Two of these bolts hinge the jaw of a bench shear and hold its two cheeks together, which makes 4,000 a year. From the outer face of the near cheek, each passes 10 mm of cheek, then 14 mm of fin or pinion, all bored 15 mm, and screws into the far cheek, 13 mm thick and tapped M12, with a 6 mm lock nut beyond. A fitter must be able to turn it in until the cheeks slide on the fin without play, and again as they wear; the front one carries up to 4.5 kN across the 14 mm length, and a steady pull of 2.7 kN from a disc spring in the pinion's hub that presses on the far cheek, and oil is the only care it gets.

If the shank bottomed on the far cheek, the bolt could no longer draw the cheeks together. So the 14.9 mm shank is 22.5 mm long and stops 1.5 mm short of that cheek, which is the take-up for setting and wear. A standard bolt doesn't offer this step from 15 mm bores to an M12 thread.

I turn it from heat-treated 42CrMo4 hexagon bar, so the 19 mm head needs no milling, and black it against rust. Half of the 4.5 kN shears the 9.4 mm relief behind the thread: 2,250 N / 69 mm² = 33 MPa. Bending weighs more: if the far cheek takes that half at its middle, 8 mm from the shank's end, it comes to 2,250 N × 8 mm / 82 mm³ = 220 MPa. The spring's pull adds 2,700 N / 69 mm² = 39 MPa. Bending and pull make 260 MPa, about a third of the 750 MPa or so at which this steel yields, and the shear hardly adds to that.

The threaded end is 22 mm long with its relief, enough to pass through the cheek and fill the lock nut. A 0.5 mm lead-in helps the shank into the bores.

The model, in OpenSCAD:

```openscad
// Pivot bolt.

$fn = 96;

FIN_T = 14;
HOLDER_T = 10;
BORE = 15;
HEAD_AF = 19;
HEAD_H = 6.5;
THREAD_D = 12;
THREAD_L = 22;
RELIEF_D = 9.4;
RELIEF_L = 3;
LEAD_IN = 0.5;
TAKE_UP = 1.5;  // between the shank's end and the far cheek
SHANK_D = BORE - 0.1;
SHANK_L = HOLDER_T + FIN_T - TAKE_UP;
THREAD_CHAMFER = 1.2;
eps = 0.01;

// A head or nut on z = 0, its top corners turned off at 30 degrees.
module hexagon(flats, height) {
    intersection() {
        cylinder(d = flats / cos(30), h = height, $fn = 6);
        cylinder(r1 = flats / 2 - 0.4 + height * tan(60), r2 = flats / 2 - 0.4, h = height);
    }
}

// Shank, relief and thread, turned in one piece and sunk into the head by eps.
module shaft() {
    end = -SHANK_L - THREAD_L;
    rotate_extrude()
        polygon([
            [0, eps],
            [0, end],
            // thread
            [THREAD_D / 2 - THREAD_CHAMFER, end],
            [THREAD_D / 2, end + THREAD_CHAMFER],
            [THREAD_D / 2, -SHANK_L - RELIEF_L],
            // relief
            [RELIEF_D / 2, -SHANK_L - RELIEF_L],
            [RELIEF_D / 2, -SHANK_L],
            // shank
            [SHANK_D / 2 - LEAD_IN, -SHANK_L],
            [SHANK_D / 2, -SHANK_L + LEAD_IN],
            [SHANK_D / 2, eps],
        ]);
}

module bolt() {
    union() {
        hexagon(HEAD_AF, HEAD_H);
        shaft();
    }
}

bolt();
```
